- Base of a cart's sensor mast: the welded column stands on it, and it bolts to the deck frame.
- Datum: cart's middle, y ahead; z = 0 is the top of the frame's seat plate.
- Column: 1.5 mm sheet box, 187 wide, from y = 340 to 384, with a 1.5 mm fillet weld all round.
- Seat plate: M8 threads at (±60, 328) and (±104, 368), screws from above.
- Eight cables come down inside the column and pass a snap bushing for a 32 mm hole at (0, 362).
- The frame tubes' inner faces stand at x = ±127.5. The cover's inner edge is an arc of radius 420 about (0, −20).
- Someone pulls the mast's head rearward with 200 N, 817 mm above this part.
- 200 a year, indoors.

The pull makes 163 Nm. The column levers on its rear wall, and the front screws sit only 28 mm ahead of that, so each takes about 2.9 kN. The plate bends over the 9 mm between weld and screw. With 35 mm of its width working, 4 mm thickness gives about 280 MPa. That is too much for S235 and within S355.

The plate is a flat laser blank, 232 mm wide, which leaves 11.5 mm to each frame tube. It starts at y = 312, behind the rear screws, and its front follows an arc of radius 417, so the cover drops past with 3 mm of play. The corners are rounded to 6. At the column's two front corners the arc leaves 2.3 mm of plate for the weld's leg of 1.5 mm. A radius of 416 would leave only 1.3 mm there, 0.2 mm less than the leg.

The screw holes are 9 mm. The 32 mm hole takes the cable bushing, which keeps the leads off the cut edge.

CAD program (CadQuery, mm):

```python
"""Mast foot."""

from math import sqrt
import cadquery as cq

LENGTH = 840
END_R = 440
END_CENTRE = LENGTH / 2 - END_R
MAST_FOOT_INSET = 23  # leaves room for the weld at the column's front corners, and 3 to the cover
MAST_Y = 340
MAST_DEPTH = 44
MAST_FOOT_T, MAST_FOOT_W, MAST_FOOT_Y = 4, 232, 312
MAST_BOLTS = [(60, 328), (-60, 328), (104, 368), (-104, 368)]  # their heads clear the weld round the column
BUSHING_D, BUSHING_Y = 32, MAST_Y + MAST_DEPTH / 2
CLEAR = {3: 3.4, 4: 4.5, 5: 5.5, 6: 6.6, 8: 9}  # clearance holes, ISO 273

half_w = MAST_FOOT_W / 2
arc_r = END_R - MAST_FOOT_INSET
side_y = END_CENTRE + sqrt(arc_r**2 - half_w**2)  # where the end arc meets the foot's sides

foot = (
    cq.Workplane("XY")
    .moveTo(-half_w, MAST_FOOT_Y)
    .lineTo(half_w, MAST_FOOT_Y)
    .lineTo(half_w, side_y)
    .threePointArc((0, END_CENTRE + arc_r), (-half_w, side_y))
    .close()
    .extrude(MAST_FOOT_T)
    .edges("|Z")
    .fillet(6)
    .faces(">Z")
    .workplane(origin=(0, 0, 0))
    .pushPoints(MAST_BOLTS)
    .hole(CLEAR[8])
    .pushPoints([(0, BUSHING_Y)])
    .hole(BUSHING_D)
)

result = foot
```
